At the mouth of a glazing robot's telescopic boom, a roller carries the sliding inner tube. We need the plates that hold the roller, one on each side of the outer tube, 240 a year in all.

Datum is the roller's axis. The outer tube is 120 mm wide and 160 high, and its underside is 25 mm above the datum. Its end is cut on a slant to clear the 70 mm roller: 52 mm ahead of the datum at the top, 33 mm behind it at the bottom. The roller turns on a 25 mm pin that is held tight in one plate. A block for the hydraulic pipes, 32 mm thick, is fixed to each plate's outer face by an M8 x 40 screw, 11 mm behind the datum and 105 mm up.

With a 300 kg pane run out, the roller is pushed down with about 20 kN. When the boom closes, cheeks on the inner tube pass 32 mm below the datum, just inside the plates. The boom is used outdoors.

Each plate takes 10 kN from the pin and hangs it on the tube's flank. In 10 mm S355 the pin presses with 10,000 / (25 x 10) = 40 N/mm². Beside the hole, 57 mm of plate is left, which pulls at 18 N/mm². The thickness is there for the pin and the thread: a press seat for the pin, and 8 mm of engagement for the M8 screw behind the 32 mm block.

The lower edge is 30 mm below the roller's axis, rounded at 28 mm, and so clears the passing cheeks by 2 mm. Upward the plate reaches 173 mm, nearly the full flank, for long welds. It widens to 98 mm there, because the slanted tube end gives little to weld to near the roller.

It is laser-cut with the pin hole undersize. The M8 hole is tapped right through before welding, because the tube's flank would then stop the tap short of 8 mm of full thread. After welding, both plates are reamed in one pass, so that the roller lies square to the boom.

The model, in FreeCAD:

```python
"""Mouth plate, in side view. The origin is the boom's pivot, 1238 mm behind the roller's axis and 65 mm below it; x points to the rear, y up."""

import math
import FreeCAD as App
import Part
from FreeCAD import Vector

BOOM_MID = 170
MOUTH = -1290
CHEEK_T = 10
ROLLER_AT = (-1238, 65)
LINE_U = (-1227, -160)
PIN = 25


def outline(corners):
    """A face in XY through corners (x, y) or (x, y, radius)."""
    points, ends, edges = [Vector(c[0], c[1], 0) for c in corners], [], []
    for i, (p, corner) in enumerate(zip(points, corners)):
        a = (points[i - 1] - p).normalize()
        b = (points[(i + 1) % len(points)] - p).normalize()
        r, half = corner[2] if len(corner) > 2 else 0, a.getAngle(b) / 2
        if r:
            middle = p + (a + b).normalize() * (r / math.sin(half) - r)
            ends.append((p + a * (r / math.tan(half)), middle, p + b * (r / math.tan(half))))
        else:
            ends.append((p, p, p))
    for (start, middle, end), following in zip(ends, ends[1:] + ends[:1]):
        if (start - end).Length > 1e-6:
            edges.append(Part.Arc(start, middle, end).toShape())
        if (end - following[0]).Length > 1e-6:
            edges.append(Part.LineSegment(end, following[0]).toShape())
    return Part.Face(Part.Wire(edges))


def plate(corners, t, holes=()):
    """A flat plate on XY, with holes (x, y, d)."""
    part = outline(corners).extrude(Vector(0, 0, t))
    for x, y, d in holes:
        part = part.cut(Part.makeCylinder(d / 2, t + 2, Vector(x, y, -1)))
    return part


def make_mouth_plate():
    u, w = ROLLER_AT
    return plate([(MOUTH + 2, 238, 4), (MOUTH + 2, w - 30, 28), (u + 32, w - 30, 28), (u + 32, 125), (u + 48, 135, 4), (u + 48, 238, 4)], CHEEK_T, [(u, w, PIN), (LINE_U[0], BOOM_MID, 8)])


result = make_mouth_plate()
Part.show(result)
```
